A suction fan blows out to two opposite sides of a cleaning robot. Design the casing that collects its air and carries its motor.

Datum: the flat plate on which the casing stands, which closes it from below but for the fan's inlet, a 27.8 mm hole on the axis; fan axis at the origin. The impeller is 70 mm across, spans heights 0.8 to 9.1, with its eye dipping into the inlet, and turns at 22,000 rpm. Air should leave toward 135° and 315°.

The motor stands above, its face at 14.4: 36 mm diameter, 14.5 high, with a 12 mm centring boss 1.8 long and three M2.5 threads at radius 10. It breathes through three 4.5 mm holes at radius 13, midway between the threads. Its screws have heads 2.1 mm high.

Four bosses for 2.9 mm screws end at height 10.2, radius 46.5, angles -25, 118, 155 and 298°. Exhaust air is damp. 50,000 a year.

Two outlets call for two scrolls. Each wall is an arc of 39 mm radius, its centre 2.6 mm off the fan's axis, and runs out straight toward its side. The gap to the impeller grows from about 1.6 mm at the tongue to 6.6 mm, so the passage widens as it gathers air.

The casing is open below, where the plate closes it, so a plain two-part mould makes it without slides. I use ABS, 1.8 mm thick.

The roof lies 1.1 mm above the impeller. In the middle it rises by 2.4 mm to the motor's seat. On a flat roof the 2.1 mm screw heads would hit the impeller; here they clear it by 1.4 mm.

A 12.1 mm hole centres the motor's boss, and a collar, 4 mm high, surrounds the can. Three holes of 4.5 mm match the motor's own and give it cooling air. Four ears rest on the bosses, so the unit comes out whole for repair.

CAD program (build123d, mm):

```python
"""Fan housing. Twin volute with a widening outlet toward each side, and a collar for the motor.
The plate on which it stands is at z = 34.8."""

import math
from build123d import *

THIN = 1.8
CLEAR = 3.2
PLATE_HOLE = 2.7
DUCT_Z = 33
DUCT_TOP = DUCT_Z + THIN
SCROLL_R, SCROLL_OFFSET, TONGUE, OUTLET_ANGLE, OUTLET_L = 39, 2.6, 22, 45, 22
FAN_TOP, FAN_SEAT, FAN_EAR_R, FAN_EARS = 45, 49.2, 46.5, (-25, 118, 155, 298)
FAN_MOTOR_D = 36
FAN_MOTOR_BOSS = 12
FAN_HOLES_R = 10
FAN_VENT = 4.5


def polar(r, angle):
    return r * math.cos(math.radians(angle)), r * math.sin(math.radians(angle))


def outline(corners, grow=0.0, z=0.0):
    """A closed wire through corners (x, y, radius), counter-clockwise, moved outward by grow."""
    spots, turns = [Vector(c[0], c[1], z) for c in corners], []
    for k, corner in enumerate(corners):
        p, r = spots[k], corner[2] if len(corner) > 2 else 0
        u, v = (p - spots[k - 1]).normalized(), (spots[(k + 1) % len(spots)] - p).normalized()
        turn = math.atan2(u.cross(v).Z, u.dot(v))
        side, a, b = math.copysign(1, turn), Vector(u.Y, -u.X), Vector(v.Y, -v.X)
        if r and r + side * grow > 0.05:
            centre = p - u * r * math.tan(abs(turn) / 2) - a * r * side
            turns.append([centre + n * (r * side + grow) for n in (a, (a + b).normalized(), b)])
        else:
            turns.append([p + (a + b) * (grow / (1 + math.cos(turn)))])
    edges = []
    for before, points in zip(turns[-1:] + turns, turns):
        if (points[0] - before[-1]).length > 1e-5:
            edges.append(Edge.make_line(before[-1], points[0]))
        if len(points) == 3:
            edges.append(Edge.make_three_point_arc(*points))
    return Wire(edges)


def flank(low, high):
    """The plane or cone between two like edges."""
    a, b = low.position_at(0), high.position_at(0)
    if low.geom_type == GeomType.LINE:
        return Face(Wire.make_polygon([a, low.position_at(1), high.position_at(1), b]))
    side = (a - low.arc_center).cross(low.tangent_at(0))
    return Face.revolve(Edge.make_line(a, b), math.degrees(low.length / low.radius), Axis(low.arc_center, side))


def prism(corners, z0, z1, grow=0.0, draft=0.7):
    """The outline raised from z0 to z1; it narrows on its way by the draft."""
    if not draft:
        return Solid.extrude(Face(outline(corners, grow, z0)), (0, 0, z1 - z0))
    foot, head = outline(corners, grow, z0), outline(corners, grow - math.tan(math.radians(draft)) * abs(z1 - z0), z1)
    return Solid(Shell([Face(foot), Face(head), *map(flank, foot.edges(), head.edges())]))


def turned(*corners, angle=360):
    """A body of revolution about Z, from corners (radius, z, edge radius)."""
    return Solid.revolve(Face(outline(list(corners))).rotate(Axis.X, 90), angle, Axis.Z)


def peg(d, z0, z1, draft=0.7, at=(0, 0)):
    """A round boss or hole, d across at z0, that narrows toward z1 by the draft."""
    tip = d / 2 - math.tan(math.radians(draft)) * abs(z1 - z0)
    return Pos(at[0], at[1]) * turned((0, z0), (d / 2, z0), (tip, z1), (0, z1))


def ear(at, root, r=3.7):
    """The outline of a lug that reaches from root out round at."""
    u = (Vector(*at) - Vector(*root)).normalized() * r
    v = Vector(-u.Y, u.X)
    return [(*tuple(Vector(*p) + w)[:2], edge) for p, w, edge in ((root, -v, 0), (at, u - v, r), (at, u + v, r), (root, v, 0))]


def both(*shapes):
    """The shapes, and again half a turn about the fan's axis."""
    return [Rot(0, 0, turn) * shape for turn in (0, 180) for shape in shapes]


def volute(grow):
    """Plan of the fan's casing: two half circles about offset centres, each running out straight to its outlet."""
    r = SCROLL_R + grow
    half = [(SCROLL_OFFSET - r, -r, r), (SCROLL_OFFSET + r, -r, r), (SCROLL_OFFSET + r, OUTLET_L), (0, OUTLET_L), (SCROLL_OFFSET - r, 0)]
    return both(Rot(0, 0, OUTLET_ANGLE) * Face(outline(half)))


def scrolls(grow, t, start, end, z0, z1):
    """Two walls, t thick, along the casing's plan: from the angle start to so far past the half circle."""
    r, quarter = SCROLL_R + grow, (180 - start) / 4
    corner = lambda r, angle: (*polar(r / math.cos(math.radians(quarter)), angle), r)
    side = lambda r: [(*polar(math.hypot(r, t / 2), 180 + start - math.degrees(math.atan(t / 2 / r))), 0.4 * t), corner(r, 180 + start + quarter), corner(r, -quarter), (r, end, 0.4 * t)]
    return both(Rot(0, 0, OUTLET_ANGLE) * Pos(SCROLL_OFFSET, 0) * prism(side(r + t) + side(r)[::-1], z0, z1))


FAN_LUGS = [ear(polar(FAN_EAR_R, a), polar(SCROLL_R - 2, a)) for a in FAN_EARS]

top, collar, dish = FAN_TOP + THIN, FAN_MOTOR_D / 2 + 0.4, 28
with BuildPart() as housing:
    with BuildSketch(Plane.XY.offset(FAN_TOP)):
        add(volute(THIN + 0.1) + [Face(outline(lug)) for lug in FAN_LUGS])
        Circle(dish, mode=Mode.SUBTRACT)
    extrude(amount=THIN)
    add(turned((dish, FAN_TOP), (dish, top), (25, top, 2), (collar + THIN, FAN_SEAT),
               (collar + THIN - 0.2, FAN_SEAT + 4), (collar + 0.2, FAN_SEAT + 4), (collar, FAN_SEAT), (FAN_MOTOR_BOSS / 2 + 0.05, FAN_SEAT),
               (FAN_MOTOR_BOSS / 2 + 0.05, FAN_SEAT - THIN), (collar + 1, FAN_SEAT - THIN, 2), (24, FAN_TOP, 2)))
    add(scrolls(0, THIN, TONGUE, OUTLET_L - 0.2, FAN_TOP, DUCT_TOP + 0.1))
    add([peg(CLEAR, FAN_TOP, top, 0, polar(FAN_EAR_R, a)) for a in FAN_EARS], mode=Mode.SUBTRACT)
    with PolarLocations(FAN_HOLES_R, 3):
        add(peg(PLATE_HOLE, FAN_TOP, FAN_SEAT, 0), mode=Mode.SUBTRACT)
    # cooling air for the motor
    with PolarLocations(FAN_HOLES_R + 3, 3, 60):
        add(peg(FAN_VENT, FAN_TOP, FAN_SEAT, 0), mode=Mode.SUBTRACT)

result = housing.part
```
